The first gear of a toy-sized robot drive sits on the motor's own shaft. Distances are from the motor's front face.

- Shaft: 2 mm steel, 9.5 mm long, with a straight knurl 2.14 mm across from 2.8 to 6.6 mm. The motor's nose ends at 1.6 mm.
- Partner: an acetal crown wheel, 28 teeth, module 0.5, its axis crossing the shaft at 13.95 mm. Its teeth lie 5.95 to 7.05 mm from the face; their tips are 1.85 mm from the shaft's axis and their roots 3.15 mm.
- The crown must turn 3.11 times slower.
- Another gear's tips pass at 7.2 mm.
- 9,600 rpm free; 6.7 mN m stalled, in both directions, without slipping.
- Indoor use, greased, 60,000 pieces a year.

At 28 / 3.11 the pinion has nine teeth. A tip radius of 2.9 mm and a root of 1.65 mm keep at least 0.2 mm of clearance to the crown. The profile shift of 0.4 thickens the teeth at their roots, which are thin with so few teeth.

The wall between root and bore is only 0.68 mm and has to survive a press fit. PA6 is tough enough to stretch over the knurl, and it wears well against acetal. The bore is 1.94 mm: 0.06 mm under the plain shaft and 0.2 mm under the ridges, which bite and carry the torque both ways.

The pinion is 4.8 mm long. Pressed on from 2.1 to 6.9 mm, it clears the nose by 0.5 mm and the passing gear by 0.3 mm. The first 1.3 mm is a plain 3.2 mm hub that lengthens the grip, and its bore has a 0.2 mm chamfer to start on the shaft. It is injection moulded.

CAD program (OpenSCAD, mm):

```openscad
// Motor pinion. z = 0 is the hub's end, 2.1 mm from the motor's front face; +z runs toward the shaft's free end.

$fn = 96;
eps = 0.01;

PRESSURE_ANGLE = 20;
BACKLASH = 0.1;
ROOT_ROUND = 0.3;  // the root's radius in modules
COUNT = 9;
MODULE = 0.5;
SHIFT = 0.4;
ADDENDUM = 0.9;  // tooth height beyond the shifted pitch circle, in modules
SMALL_LEAD_IN = 0.2;
CROWN_TIP_Z = -1.85;
CROWN_CLEARANCE = 0.2;
PINION_HUB_D = 3.2;
PINION_HUB_L = 1.3;
PINION_FACE = 3.5;
PINION_BORE = 1.94;
ARC_STEPS = 12;

pitch_radius = MODULE * COUNT / 2;
base_radius = pitch_radius * cos(PRESSURE_ANGLE);
tip_radius = pitch_radius + MODULE * (SHIFT + ADDENDUM);
root_radius = -CROWN_TIP_Z - CROWN_CLEARANCE;

// The chamfer at the mouth of a bore of diameter d, which runs up from here.
module lead_in(d, size) {
    translate([0, 0, -eps])
        cylinder(r1 = d / 2 + size + eps, r2 = d / 2 - size, h = 2 * size + eps);
}

function degrees(a) = a * 180 / PI;

function polar(r, angle) = [r * cos(angle), r * sin(angle)];

// Points on the arc from a through b to c, which spans less than half a turn.
function arc(a, b, c) =
    let (
        p = b - a,
        q = c - a,
        centre = a + [q.y * (p * p) - p.y * (q * q), p.x * (q * q) - q.x * (p * p)] / (2 * cross(p, q)),
        u = a - centre,
        v = c - centre,
        from = atan2(u.y, u.x),
        sweep = atan2(cross(u, v), u * v)
    )
    [for (i = [0 : ARC_STEPS]) centre + polar(norm(u), from + sweep * i / ARC_STEPS)];

// Half the angle that an involute tooth spans at radius r, without backlash.
function half_tooth_angle(r) =
    let (here = acos(min(1, base_radius / r)))
    (90 + degrees(2 * SHIFT * tan(PRESSURE_ANGLE))) / COUNT
        + degrees(tan(PRESSURE_ANGLE) - tan(here)) - PRESSURE_ANGLE + here;

// Involute teeth with rounded roots, the first on +x.
module spur_outline() {
    root_r = ROOT_ROUND * MODULE;
    start = max(root_radius + root_r, base_radius);
    flank = [for (r = [tip_radius, (start + tip_radius) / 2, start])
        polar(r, half_tooth_angle(r) - degrees(BACKLASH / 4 / pitch_radius))];
    foot = half_tooth_angle(start) - degrees(BACKLASH / 4 / pitch_radius);
    turn = degrees(root_r / (root_radius + root_r));
    corner = [for (a = [0, 45, 90])
        polar(root_radius + root_r * (1 - sin(a)), foot + turn * (1 - cos(a)))];

    // one side of a tooth, from its tip to its root
    side = concat(arc(flank[0], flank[1], flank[2]), arc(corner[0], corner[1], corner[2]));
    tooth = concat([for (i = [len(side) - 1 : -1 : 0]) [side[i].x, -side[i].y]], side);

    polygon([for (k = [0 : COUNT - 1], p = tooth)
        let (at = k * 360 / COUNT)
        [p.x * cos(at) - p.y * sin(at), p.x * sin(at) + p.y * cos(at)]]);
}

// A toothed rim between two heights.
module teeth(z0, z1) {
    translate([0, 0, z0])
        linear_extrude(height = z1 - z0)
            spur_outline();
}

module pinion() {
    difference() {
        union() {
            cylinder(d = PINION_HUB_D, h = PINION_HUB_L + eps);
            teeth(PINION_HUB_L, PINION_HUB_L + PINION_FACE);
        }
        translate([0, 0, -eps])
            cylinder(d = PINION_BORE, h = PINION_HUB_L + PINION_FACE + 2 * eps);  // pressed over the rotor shaft's knurl
        lead_in(PINION_BORE, SMALL_LEAD_IN);
    }
}

pinion();
```
